Air enters a centrifuge's chamber through a round eye in the lid and is flung outward by the rotor. A smooth guide under the lid leads it from the eye toward the chamber's rim. Radii in mm from the rotor axis, depths down from the lid plate's flat underside.

- The eye in the plate is 36 across.
- M4 threads above the plate, at radius 125, every 90 degrees, can hold the guide.
- Out to radius 152, tube caps swing up to depth 13.6. From there to radius 191, nothing comes above depth 24.
- The chamber seal's soft lip touches the plate from radius 191 outward and must stay free.
- The outer edge must not flutter in the rotor's wind.
- The guide is wiped with 70% ethanol and should not feed a fire.
- Production is 1,000 a year.

The caps leave little height near the axis and more beyond radius 152, and the guide's section follows that. Inside it is a flat disc 2.5 mm thick against the plate, 11 mm clear of the swinging caps. Its 36 mm hole matches the eye.

The screws sit at radius 125, but the guide runs out to 184, so 59 mm of it overhangs. A flat edge that long could flutter. From about radius 152 the wall therefore dips to a depth of 12 mm and comes up again to the plate, which makes a stiff ring bead. It stays about 12 mm above anything that moves there and ends 7 mm inside the seal's lip.

It is injection-moulded in flame-retardant ABS. The bead is hollow on top, so the wall stays 2.5 mm throughout and cools evenly. Its flanks slope enough to leave the mould freely. The sprue is on the upper face, which the lid hides, so the face that is wiped has no gate mark.

The part in build123d (millimetres):

```python
"""Air guide. The dish with a ring bead under the lid."""

from build123d import *

EYE_D = 36
GUIDE_T = 2.5
GUIDE_SCREWS = [(125, 0), (0, 125), (-125, 0), (0, -125)]


def outline(*corners):
    """A face through corners (x, y) or (x, y, radius)."""
    with BuildSketch() as face:
        Polygon(*[c[:2] for c in corners], align=None)
        for x, y, radius in (c for c in corners if len(c) == 3):
            fillet(face.vertices().sort_by_distance((x, y, 0))[0], radius)
    return face.sketch


def turned(*corners):
    """A body of revolution through corners (r, z) or (r, z, radius)."""
    with BuildPart() as body:
        with BuildSketch(Plane.XZ):
            add(outline(*corners))
        revolve(axis=Axis.Z)
    return body.part


def holes(points, d, depth=None, plane=Plane.XY):
    """Holes square to a plane: depth to each side of it, or right through."""
    with Locations(plane), Locations(*[tuple(p)[:2] for p in points]):
        Hole(d / 2, depth)


with BuildPart() as guide:
    add(turned((EYE_D / 2, 0), (EYE_D / 2, -GUIDE_T), (152, -GUIDE_T, 10), (177, -14, 6), (184, 0), (181.2, 0), (175.9, -10.7, 3.5), (152.5, 0, 12.5)))
    holes(GUIDE_SCREWS, 4.5)

result = guide.part
```
